- Covers a conveyor roller's end bearing and stands still while the roller turns. It also carries the bearing's inner ring on the axle.
- Heights are from the bearing's outer face, plus towards the rail at +11.5 mm.
- Inner ring: bore 15 mm, outside 20.4 mm, from 0 to -9 mm, corners 0.3 mm. The cap must stay on it for good.
- Axle: plated drawn bar, 11.96 to 12.02 mm, pushed through after the cap is fitted. Grip it well above its 2.3 N weight, yet let it be pushed by hand.
- Turning housing: a groove with its floor at 0, 40.4 mm across there and 40.6 mm at its top, +7 mm. Inside the groove a lip, 32.6 to 34.4 mm in diameter, rises to +6 mm. Nothing may rub.
- Load: 1,000 N radial, always downward; 150 N axial, passed to the rail.
- 0 to 35 °C, dust, splashes.
- 200,000 needed yearly.

One piece has to cover, locate and carry, so it is moulded, in PP, which doesn't swell with water. The cover is a shallow cone, 39.4 mm across, that sheds drips. Two rings on its back straddle the housing's lip, with 0.63 mm left at the narrowest.

The sleeve fills the space between ring and axle. Its seat is 0.08 mm tight, and seat and bore have the same draft, so the wall is an even 1.39 mm under the ring, except at the fingers' slits. It bears 1,000 / (12 × 9) = 9 MPa on average. That is the part's weak point, and creep needs testing.

A shoulder and six ribs stop the ring on one side. On the other a 0.25 mm bead snaps out on six fingers. With the axle in, they can fold by only about 0.1 mm, so the bead can't let go. Nibs on three fingers, 0.14 mm tight, hold the axle. The face ends at +11 mm, clear of the rail until a side push closes the gap.

The part in CadQuery (millimetres):

```python
"""Seal cap."""

from math import hypot, radians, tan
import cadquery as cq

DRAFT, FINE_DRAFT, SEAT_DRAFT = 1, 0.6, 0.5  # on walls, on ribs, and on seats and bores
SHAFT_D = 12
BEARING_BORE = 15
BEARING_W = 9
BEARING_CORNER = 0.3
INNER_RING_PRESS = 0.08
SHAFT_PLAY = 0.3  # as moulded; in the inner ring 0.2 is left, over the bearing's whole width
SHAFT_PRESS = 0.14  # at the cap's nibs, which spring out with their fingers
RIB_FILLET = 0.5
CAP_D, CAP_FACE, CAP_FLAT_D, CAP_CONE, CAP_WALL = 39.4, 11, 21, 20, 1.8
RING_T, ROOT_FILLET = 1.2, 0.5
OUTER_RING_Z = 1.5
MIDDLE_RING_D, MIDDLE_RING_Z = 30, 2.5
SLEEVE_END, SLEEVE_TIP_D = -11, 14.6
BEAD, BEAD_LAND, BEAD_FLANK = 0.25, 0.3, 30  # low enough to strip from the core
BEAD_PLAY = 0.2  # along the axis, so that the bead always springs out behind the inner ring
FINGERS, SLIT_W, SLIT_Z, SLIT_FILLET = 6, 1.2, -6, 0.4  # the sleeve's slit tip, which the shaft locks
NIBS, NIB_Z, NIB_ARC, NIB_RAMP = 3, -10.3, 24, 1  # in the fingers' tips; they hold the shaft lightly
BORE_LEAD, BORE_CHAMFER = 0.5, 0.4
HUB_D = 17
SHOULDER_D = 19.5  # the ribs' ends, which bear on the inner ring
SHOULDER_FILLET = 0.25  # it clears the inner ring's corner
CAP_RIBS, CAP_RIB_T = 6, 1.2
CAP_EDGE_Z = CAP_FACE - (CAP_D - CAP_FLAT_D) / 2 * tan(radians(CAP_CONE))


def draft(length, angle=DRAFT):
    return length * tan(radians(angle))


def on_seat(diameter, z):
    """The point at height z on a drafted seat or bore that has this diameter at the bearing's middle."""
    return diameter / 2 + draft(z + BEARING_W / 2, SEAT_DRAFT), z


def finger_slit():
    """The gap between two fingers of the cap's sleeve, rounded at its root."""
    foot = SLIT_W / 2
    root = foot - draft(SLIT_Z - SLEEVE_END)
    return (
        cq.Workplane("YZ")
        .polyline([(-foot, SLEEVE_END), (foot, SLEEVE_END), (root, SLIT_Z), (-root, SLIT_Z)])
        .close()
        .extrude(HUB_D / 2)
        .edges(">Z and |X")
        .fillet(SLIT_FILLET)
    )


bore, seat, nib_r = SHAFT_D + SHAFT_PLAY, BEARING_BORE + INNER_RING_PRESS, (SHAFT_D - SHAFT_PRESS) / 2
cap_r, middle_r, back_z = CAP_D / 2, MIDDLE_RING_D / 2, CAP_FACE - CAP_WALL
mouth, throat = on_seat(bore, CAP_FACE - BORE_CHAMFER), on_seat(bore, SLEEVE_END + BORE_LEAD)
flank = on_seat(seat, -BEARING_W + BEARING_CORNER - BEAD_PLAY)
bead_r, bead_z = flank[0] + BEAD, flank[1] - BEAD / tan(radians(BEAD_FLANK))
slit = finger_slit()


def under_cone(r):
    return r, back_z - (r - CAP_FLAT_D / 2) * tan(radians(CAP_CONE))


def ring_wall(r, tip_z, lean):
    """One side of a labyrinth ring, from its root to its tip."""
    root = under_cone(r)
    return [root, (r + lean * draft(root[1] - tip_z), tip_z)]


points = [
    (mouth[0] + BORE_CHAMFER, CAP_FACE), mouth,  # bore for the 12 mm shaft
    throat, (throat[0] + BORE_LEAD, SLEEVE_END),
    (SLEEVE_TIP_D / 2, SLEEVE_END), (bead_r, bead_z - BEAD_LAND), (bead_r, bead_z),  # snap bead
    flank, on_seat(seat, 0),  # shaft seat 6002
    (HUB_D / 2, 0), (HUB_D / 2 + draft(back_z), back_z), (CAP_FLAT_D / 2, back_z),
    *ring_wall(middle_r - RING_T, MIDDLE_RING_Z, 1), *ring_wall(middle_r, MIDDLE_RING_Z, -1)[::-1],
    *ring_wall(cap_r - RING_T, OUTER_RING_Z, 1), (cap_r - draft(CAP_EDGE_Z - OUTER_RING_Z), OUTER_RING_Z),
    (cap_r, CAP_EDGE_Z), (CAP_FLAT_D / 2, CAP_FACE),
]
roots = [back_z] + [under_cone(r)[1] for r in (middle_r - RING_T, middle_r, cap_r - RING_T)]
section = (
    cq.Sketch()
    .polygon(points + points[:1])
    .vertices()
    .filter(lambda v: any(abs(v.Y - z) < 1e-6 for z in roots))
    .fillet(ROOT_FILLET)
    .reset()
    .vertices(cq.selectors.NearestToPointSelector((*on_seat(seat, 0), 0)))
    .fillet(SHOULDER_FILLET)
    .reset()
)
cap = cq.Workplane("XZ").placeSketch(section).revolve(360, (0, 0, 0), (0, 1, 0))

# Ribs along the sleeve
rib_r = (SHAFT_D + BEARING_BORE) / 4
ribs = (
    cq.Workplane("XY", origin=(0, 0, back_z))
    .polarArray((rib_r + SHOULDER_D / 2) / 2, 0, 360, CAP_RIBS)
    .rect(SHOULDER_D / 2 - rib_r, CAP_RIB_T)
    .extrude(-back_z, taper=FINE_DRAFT)
)


def beside_rib(edge):
    """Whether the edge runs up the hub, along the side of a rib."""
    c = edge.Center()
    return abs(c.z - back_z / 2) < 1 and hypot(c.x, c.y) < (HUB_D + SHOULDER_D) / 4


cap = cap.union(ribs).edges().filter(beside_rib).fillet(RIB_FILLET)
for n in range(FINGERS):
    cap = cap.cut(slit.rotate((0, 0, 0), (0, 0, 1), (n + 0.5) * 360 / FINGERS))

# A nib on every other finger
nib = (
    cq.Workplane("XZ")
    .polyline([(nib_r, NIB_Z), (nib_r + BORE_LEAD, NIB_Z - BORE_LEAD), (nib_r + BORE_LEAD, NIB_Z + NIB_RAMP)])
    .close()
    .revolve(NIB_ARC, (0, 0, 0), (0, 1, 0))
)
for n in range(NIBS):
    cap = cap.union(nib.rotate((0, 0, 0), (0, 0, 1), n * 360 / NIBS - NIB_ARC / 2))

result = cap
```
